- Closes the back of a small laser scanner and carries its supply board and cable socket.
- Case: 116 × 48 mm outside, walls 3 mm, with M3 threads at (±53.5, ±19.5) from its centre, in corner blocks 7 mm square.
- Board: 56 × 36 mm, four holes 48 × 28 mm apart, on M3 spacers with 3 mm studs.
- Socket: M12 × 1 thread, a 17 mm hexagon outside and a 15 mm nut inside.
- Nothing but the socket should stand out at the back.
- The scanner moves fast on a robot arm, in a dry workshop.
- One per scanner, 800 a year.

Board and socket are both on the lid, so the two come out together when four screws are undone. They share the length: the board is centred 18 mm to one side, the socket 38 mm to the other. That leaves 19 mm between board and nut for the wires, and 4 mm between board and corner blocks.

The sheet is 3 mm thick for two reasons. The M3 countersinks need about 1.7 mm, so the heads lie flush with a full edge beneath. The spacers' 3 mm studs get six turns of thread and end flush outside.

5052 sheet is light, cuts cleanly by laser and anodises well. The outline, with 2 mm corners, and the 12.3 mm socket hole are cut. The eight small holes are then drilled in a jig, countersunk or tapped. The socket sits 3 mm off the centre line.

The part in CadQuery (millimetres):

```python
"""Scanner lid."""

import cadquery as cq


def corners(u, v):
    return [(u, v), (-u, v), (-u, -v), (u, -v)]


def about(centre, points):
    return [(centre[0] + u, centre[1] + v) for u, v in points]


CLEAR = {2: 2.2, 3: 3.4, 4: 4.5, 5: 5.5, 6: 6.6, 8: 9.0, 10: 11.0}
SINK = 2.24
PANEL_HOLE = 12.3
SCANNER = (116, 48, 67)
LID_T = 3
CASE_SCREWS, SCANNER_SOCKET = corners(53.5, 19.5), (-38, -3)
SCAN_BOARD_AT = (18, 0)
SCAN_BOARD_HOLES = corners(24, 14)


def scanner_lid():
    lid = (
        cq.Workplane("XY")
        .rect(*SCANNER[:2])
        .extrude(LID_T)
        .edges("|Z")
        .fillet(2)
    )
    # scanner socket
    lid = (
        lid.faces(">Z")
        .workplane(origin=(0, 0, LID_T))
        .pushPoints([SCANNER_SOCKET])
        .hole(PANEL_HOLE)
    )
    # spacers
    lid = (
        lid.faces(">Z")
        .workplane(origin=(0, 0, LID_T))
        .pushPoints(about(SCAN_BOARD_AT, SCAN_BOARD_HOLES))
        .hole(3)
    )
    # case screws, sunk for ISO 10642
    return (
        lid.faces("<Z")
        .workplane(origin=(0, 0, 0))
        .pushPoints(CASE_SCREWS)
        .cskHole(CLEAR[3], SINK * 3, 90)
    )


result = scanner_lid()
```
